One infrared emitter of a toy quadcopter points at the ground from inside the hub. Its light must get out below the hub without spilling inside, because a receiver hangs 26 mm away.

Count downward from the circuit board's underside. A 3.8 mm spacer takes the first millimetre, the emitter's 3.8 mm flange the second, and its 3 mm lens ends at 6.2. The hub's floor lies from 8.9 to 9.8 and has a 5.2 mm hole on the emitter's axis. The receiver's lens hangs outside, from 12 to 16.2. Below 12.6, propeller blades pass 4.2 mm from that axis. The lithium cell's soft pouch stands beside the emitter from 1.4 to 8.9; its side is 2.75 mm from the axis and can shift 0.2 nearer. The part is fitted to the emitter before the board goes in, and must pass through the hole as the board is lowered. It carries no load beyond its own weight in a 1 m drop. 200,000 a year.

A plain opaque tube is enough, so I cut it from extruded black PVC; a mould would add nothing to a shape with one section.

The bore is 4 mm, 0.1 clear all round the flange and spacer, which is room for a film of glue. The outside is 5 mm and leaves 0.1 all round in the floor's hole, so it enters freely and little light leaks back.

It is 12 mm long. Set against the board, it surrounds the spacer and the emitter and stands 2.2 mm out below the floor, so light leaves outside the hub. The bore below the lens keeps direct light within 30° of straight down, and the receiver's lens lies nearly 80° off. It also ends before the height of the blades, and its 2.5 mm radius would clear them anyway. Both ends are square saw cuts and must be deburred: the lower one slides down past the cell's pouch with 0.25 mm to spare, or 0.05 if the pouch has shifted, and a burr could cut it.

The part in OpenSCAD (millimetres):

```openscad
// Floor sleeve.

$fn = 96;

sleeve_d = 5;
sleeve_bore = 4;
sleeve_l = 12;

eps = 0.01;

difference() {
    cylinder(d = sleeve_d, h = sleeve_l);
    translate([0, 0, -eps])
        cylinder(d = sleeve_bore, h = sleeve_l + 2 * eps);
}
```
